Five darts leave a toy robot's forearm through this part. Distances run forward from the breech plate that it is screwed to, and angles anticlockwise as seen from behind. The darts stand evenly on a circle of 11.3 mm radius, one of them at 90°; each has a 4 mm shaft. Behind each dart a pusher with a 6.6 mm head travels 12 mm and must stop 23 mm from the breech. Its spring, 6.1 mm across, bears on the breech and gives up to 4.9 N; at most its whole energy, 0.03 J, ends on the stop. The breech has a 7.4 mm boss in its middle, three 2.2 mm screws on 22 mm radius at 8, 148 and 288°, and a lamp's wires at 270° on the same radius. The forearm grips a rim 2 mm thick between radius 24.8 and 28, with a 1.8 mm key at 90° reaching in to 25.1. A collar with 8.5 mm holes lies 39 to 41 mm forward. The tubes should stand visibly out of it. 100,000 a year.

One moulding keeps the five bores in line with the breech. PC takes the pushers' blows on their stops and has a glossy surface for tubes that are seen.

Each chamber narrows from 7.5 to 6.9 mm over 23 mm. That taper frees the core pin and leaves the 6.6 mm pusher room to slide. At 23 mm it steps down to 5 mm, which stops the pusher. The bore then narrows to 4.24 mm at the muzzle, so the 4 mm dart is guided where it leaves. A stepped pin makes each bore in one pull.

The tubes end 51 mm forward, 10 mm beyond the collar, and their outside tapers to 7.8 mm to pass its holes. Chamber walls are about 1.45 mm.

A 2 mm flange of 27 mm radius seats on the breech and lies in the forearm's grip. It has the screw holes, a 3 mm wire hole, a 7.7 mm hole for the boss and a 2.2 mm notch for the key.

CAD program (CadQuery, mm):

```python
"""Barrel cluster. The breech plate's face is at z = -69, and forward is -z; angles run from +x toward +y."""

import math
import cadquery as cq

SMALL_SCREW_D = 2.2
BARRELS, BARREL_R, BARREL_D, MUZZLE_Z = 5, 11.3, 7.8, -120
BREECH_Z = -69
CHAMBER_D = 6.9
CHAMBER_END = -92
CLUSTER_R = 27
LAUNCHER_TURN = 48
LAUNCHER_SCREW_R, LAUNCHER_SCREW_TURNS, LAMP_WIRES_TURN = 22, (100, 240, 320), 222
DART_D = 4


def polar(radius, degrees):
    return radius * math.cos(math.radians(degrees)), radius * math.sin(math.radians(degrees))


def turned(profile):
    """A profile of (radius, level), revolved about the z axis."""
    tips = [(0, profile[0][1]), *profile, (0, profile[-1][1])]
    return cq.Workplane("XZ").polyline(tips).close().revolve(360, (0, 0), (0, 1))


def at_barrels(body):
    """A copy of the body on each barrel's axis."""
    return cq.Workplane("XY").pushPoints(BARREL_AT).eachpoint(lambda loc: body.val().moved(loc))


BARREL_TURNS = tuple(90 + 360 * k / BARRELS for k in range(BARRELS))
BARREL_AT = tuple(polar(BARREL_R, turn) for turn in BARREL_TURNS)
LAUNCHER_SCREWS = tuple(polar(LAUNCHER_SCREW_R, LAUNCHER_TURN + turn) for turn in LAUNCHER_SCREW_TURNS)
LAMP_WIRES = polar(LAUNCHER_SCREW_R, LAUNCHER_TURN + LAMP_WIRES_TURN)

face, r = BREECH_Z - 2, BARREL_D / 2

# breech plate with its holes and the notch in its rim
plate = (
    cq.Workplane("XY", origin=(0, 0, face))
    .circle(CLUSTER_R)
    .circle(7.7 / 2)
    .pushPoints([LAMP_WIRES])
    .circle(3 / 2)
    .pushPoints(LAUNCHER_SCREWS)
    .circle((SMALL_SCREW_D + 0.3) / 2)
    .extrude(BREECH_Z - face)
)
notch = (
    cq.Workplane("XY")
    .box(2.2, 3.1, BREECH_Z - face, centered=(True, False, False))
    .translate((0, CLUSTER_R - 2.1, face))
)

# barrels
barrel = (
    turned([(r + 1.3, face), (r + 1, CHAMBER_END - 1.5), (r + 0.35, CHAMBER_END - 2), (r, MUZZLE_Z)])
    .faces("<Z")
    .edges()
    .fillet(0.5)
)
bore = turned([
    (CHAMBER_D / 2 + 0.3, BREECH_Z),
    (CHAMBER_D / 2, CHAMBER_END),
    (DART_D / 2 + 0.5, CHAMBER_END),
    (DART_D / 2 + 0.12, MUZZLE_Z),
])
flare_r = (DART_D + 1.4) / 2
flare = turned([(flare_r, MUZZLE_Z), (flare_r - 0.7 * math.tan(math.radians(40)), MUZZLE_Z + 0.7)])

result = (
    plate.cut(notch)
    .union(at_barrels(barrel))
    .cut(at_barrels(flare))
    .cut(at_barrels(bore))
)
```
